In a delivery robot's wheel suspension, a 20 mm guide rod slides upright in two ball bushes, 32 mm outside, stacked in a block, and something must keep the upper bush from creeping up as the rod drags on it with up to 50 N. The bush's top face lies 39 mm below the deck plate that closes the block; the bore between them is 33 mm wide, and the rod's end rises to 2 mm below the deck. The part may press only on the bush's outer shell, must not touch the rod, and must not keep the deck from seating on the block. The place is greased and dry. 1,200 are needed a year.

The job is to fill a gap, so a piece of tube does it without a groove or a screw. Stock aluminium tube, 32 mm outside with a 2 mm wall, is sawn to length and deburred inside and out, so that no chip drops into the bush. It needs no other work.

The outside matches the bush's shell and leaves 0.5 mm all round in the 33 mm bore, so the sleeve drops in by hand. Its 28 mm bore stands 4 mm clear of the rod on every side. The wall's 188 mm² carries 50 N at 0.3 MPa, so strength decides nothing here.

Length matters more. At 38.8 mm the sleeve is 0.2 mm shorter than the gap. A saw can scatter by as much, so 38.8 mm is the longest allowed and 38.5 mm the shortest. The deck then clamps on the block and not on the sleeve, and the bush can creep no more than 0.5 mm.

The part in build123d (millimetres):

```python
"""Bush sleeve. Drawn upright, with z = 0 at its lower end, on the upper bush; DECK_Z and GUIDE_Z are heights above the ground."""

from build123d import *

DECK_Z = 352
GUIDE_Z = 218
GUIDE_BUSH = (32, 45)
WIPER = (28, 5)
GUIDE_BUSHES = [GUIDE_Z + WIPER[1] + k * GUIDE_BUSH[1] for k in (0, 1)]
SLEEVE_Z = GUIDE_BUSHES[1] + GUIDE_BUSH[1]  # a sleeve under the deck keeps the bushes down on their shoulder
SLEEVE_L, SLEEVE_WALL = DECK_Z - SLEEVE_Z - 0.2, 2
CUT = Mode.SUBTRACT


def rod(d, z0, z1, at=((0, 0),), mode=Mode.ADD, on=Plane.XY):
    with Locations(*(on * Pos(x, y, (z0 + z1) / 2) for x, y in at)):
        Cylinder(d / 2, abs(z1 - z0), mode=mode)


def holes(d, z0, z1, at=((0, 0),), on=Plane.XY):
    rod(d, z0, z1, at, CUT, on)


bore = GUIDE_BUSH[0] - 2 * SLEEVE_WALL
outside = GUIDE_BUSH[0]
height = SLEEVE_L

with BuildPart() as ring:
    rod(outside, 0, height)
    holes(bore, 0, height)

result = ring.part
```
